- The lower front panel of a transport vehicle's body, bowed in plan.
- Datum: the middle of its lower edge, on the outer face.
- The outer face follows a 1,428 mm radius for 13° each side of the middle. Side panels with 50 mm corners continue it there, 2 mm thick.
- The floor plate's edge is 4 mm behind the outer face. Two lugs with M4 threads stand behind the panel at x ±150, z 13 mm.
- A level scanner slot begins at z 114 mm across the whole width; its floor plate joins the panel there.
- The scanner's status lights, a row 18 mm wide at z 97 mm, must be seen.
- Signal lamps shine out at both ends, from x ±301 mm outward, between z 50 and 84 mm.
- Knocks from trolleys; no press tools; 200 a year.

A bow of 1,428 mm radius is gentle enough to roll from flat sheet, so no press tool is needed. The panel is 2 mm DC01, as thick as its neighbours, so the butt welds can be dressed flush. The inner face stays 2 mm clear of the floor plate's edge.

All openings are laser-cut in the flat blank. The panel is 114 mm high and ends level with the scanner slot, so the slot's floor welds in along its upper edge. A notch 40 mm wide and 34 mm deep drops from that edge and shows the scanner's status lights.

The lamp windows are 34 mm high and open at the panel's ends. Each continues into the side panel, so the lamp shines round the corner.

Two 4.5 mm holes at ±150 mm take M4 screws into the lugs, which steady the lower edge against knocks.

The part in build123d (millimetres):

```python
"""Front skirt. The origin is on the ground under the vehicle's middle, with the front toward -y; the brief's datum lies at (0, -535, 40)."""

import math
from functools import cache
from build123d import *

LOW = (Align.CENTER, Align.CENTER, Align.MIN)
UP = (0, 0, 1)
SIDES = ENDS = (-1, 1)  # left and right; front (the scanner's end, -y) and rear


def sin(degrees):
    return math.sin(math.radians(degrees))


def cos(degrees):
    return math.cos(math.radians(degrees))


CLEAR = {3: 3.4, 4: 4.5, 5: 5.5, 6: 6.6, 8: 9, 10: 11, 12: 13.5}  # ISO 273 medium
BUTTON_HOLE = 22.3  # IEC 60947-5-1 panel hole
HALF_WIDTH = 360
NOSE = 535  # middle to either end
CORNER_R = 50
BOW_ANGLE = 13  # half the angle that a bowed end spans
CORNER_X = HALF_WIDTH - CORNER_R
BOW_R = CORNER_R + CORNER_X / sin(BOW_ANGLE)
BOW_Y = NOSE - BOW_R  # centre of the rear bow
CORNER_Y = BOW_Y + (BOW_R - CORNER_R) * cos(BOW_ANGLE)
SKIRT_Z = 40
DECK_Z = 235
DECK_END = {-1: 330, 1: 347}  # middle to the deck's front and rear edge
SLOPE = {-1: 8, 1: 9}
SKIN = 2
SEAM = 0.5  # under the covers
SKIN_TOP = DECK_Z - 1  # the deck sinks between the side skins, and a load stays clear of them
SLOT_Z = (154, 197)
SLOT_END_ANGLE = 30  # round the corner from the side
NOTCH_W, NOTCH_Z = 40, 120
LAMP_WINDOW_Z, LAMP_WINDOW_X = (90, 124), 301
CHARGE_WINDOW_W, CHARGE_WINDOW_Z = 84, (53, 91)
SKIRT_SCREW_X, SKIRT_SCREW_Z = 150, 53
SKIRT_SCREW_ANGLE = math.degrees(math.asin(SKIRT_SCREW_X / BOW_R))
EDGE_Z = 115
EDGE_SCREWS = (-12, -4, 4, 12)
EDGE_OUTLET = -6.5
OUTLET_D = 10
TAIL_ROW_Z, SERVICE_ANGLE, ANTENNA_ANGLE, KEY_ANGLE = 160, -5, 0, 5
SERVICE_THREAD = 16
TAIL_HOLES = [*[(angle, EDGE_Z, CLEAR[4]) for angle in EDGE_SCREWS], (EDGE_OUTLET, EDGE_Z, OUTLET_D + 1),
              (SERVICE_ANGLE, TAIL_ROW_Z, SERVICE_THREAD + 0.3), (ANTENNA_ANGLE, TAIL_ROW_Z, CLEAR[12]), (KEY_ANGLE, TAIL_ROW_Z, BUTTON_HOLE)]  # angle, height, diameter
COVER_GAP = 3


def plan(inset=0):
    """The body seen from above: flat sides, round corners, bowed ends."""
    r = CORNER_R - inset
    side, turned = (CORNER_X + r, CORNER_Y), (CORNER_X + r * sin(BOW_ANGLE), CORNER_Y + r * cos(BOW_ANGLE))
    with BuildSketch() as outline:
        with BuildLine():
            for e in ENDS:
                for s in SIDES:
                    RadiusArc(*[(s * x, e * y) for x, y in (side, turned)], -s * e * r)
                ThreePointArc((-turned[0], e * turned[1]), (0, e * (NOSE - inset)), (turned[0], e * turned[1]))
                Line((e * side[0], -CORNER_Y), (e * side[0], CORNER_Y))
        make_face()
    return outline.sketch


def wall_top(y):
    """Height of the shell's upper edge under an end cover."""
    end = 1 if y > 0 else -1
    return DECK_Z - (abs(y) - DECK_END[end]) * math.tan(math.radians(SLOPE[end])) - SKIN / cos(SLOPE[end]) - SEAM


def on_bow(end, angle, z, inset=0):
    """A place on the front or rear bow, with its z pointing outward and its y up."""
    out = Vector(sin(angle), end * cos(angle), 0)
    return Plane(Vector(0, end * BOW_Y, z) + out * (BOW_R - inset), x_dir=Vector(UP).cross(out), z_dir=out).location


LAMP_WINDOW_ANGLE = math.degrees(math.asin(LAMP_WINDOW_X / BOW_R))


@cache
def wall():
    """The whole wall round the body, with its openings."""
    front, rear, far, reach = -DECK_END[-1] - COVER_GAP, DECK_END[1] + COVER_GAP, NOSE + 1, 2 * CORNER_R
    with BuildPart() as band:
        with BuildSketch(Plane.XY.offset(SKIRT_Z)):
            add(plan())
            add(plan(SKIN), mode=Mode.SUBTRACT)
        extrude(amount=DECK_Z - SKIRT_Z)
        with BuildSketch(Plane.YZ):
            Polygon((-far, 0), (far, 0), (far, wall_top(far)), (rear, wall_top(rear)), (rear, SKIN_TOP), (front, SKIN_TOP), (front, wall_top(front)), (-far, wall_top(-far)), align=None)
        extrude(amount=far, both=True, mode=Mode.INTERSECT)
        with Locations(*[on_bow(e, s * SKIRT_SCREW_ANGLE, SKIRT_SCREW_Z) for e in ENDS for s in SIDES]):
            Hole(CLEAR[4] / 2, 2 * SKIN)
        for angle, z, d in TAIL_HOLES:
            with Locations(on_bow(1, angle, z)):
                Hole(d / 2, 2 * SKIN)
        with BuildSketch(Plane.XY.offset(SLOT_Z[0])):  # scanner slot
            x, y = CORNER_X + reach * cos(SLOT_END_ANGLE), -CORNER_Y - reach * sin(SLOT_END_ANGLE)
            Polygon((-x, -NOSE - reach), (x, -NOSE - reach), (x, y), (CORNER_X, -CORNER_Y), (-CORNER_X, -CORNER_Y), (-x, y), align=None)
        extrude(amount=SLOT_Z[1] - SLOT_Z[0], mode=Mode.SUBTRACT)
        with Locations((0, -NOSE, NOTCH_Z)):  # notch for the scanner's face
            Box(NOTCH_W, 4 * SKIN, SLOT_Z[0] - NOTCH_Z + 1, align=LOW, mode=Mode.SUBTRACT)
        with BuildSketch(Plane.XY.offset(LAMP_WINDOW_Z[0])):  # lamp windows
            inner, outer = [(r * sin(LAMP_WINDOW_ANGLE), -BOW_Y - r * cos(LAMP_WINDOW_ANGLE)) for r in (BOW_R - CORNER_R / 2, BOW_R + CORNER_R)]
            Polygon(inner, outer, (CORNER_X + reach, outer[1]), (CORNER_X + reach, -CORNER_Y), (CORNER_X, -CORNER_Y), align=None)
            mirror(about=Plane.YZ)
        extrude(amount=LAMP_WINDOW_Z[1] - LAMP_WINDOW_Z[0], mode=Mode.SUBTRACT)
        with Locations((0, NOSE, CHARGE_WINDOW_Z[0])):  # window of the charging contacts
            Box(CHARGE_WINDOW_W, 4 * SKIN, CHARGE_WINDOW_Z[1] - CHARGE_WINDOW_Z[0], align=LOW, mode=Mode.SUBTRACT)
    return band.part


def bow_sector(end):
    with BuildSketch() as sector:
        Polygon(*[(s * r * sin(BOW_ANGLE), end * (BOW_Y + r * cos(BOW_ANGLE))) for s in SIDES for r in (BOW_R - s * CORNER_R, BOW_R + s * CORNER_R)][::-end], align=None)
    return sector.sketch


with BuildPart() as skirt:
    add(wall())
    extrude(bow_sector(-1), SLOT_Z[0] + 1, UP, mode=Mode.INTERSECT)

result = skirt.part
```
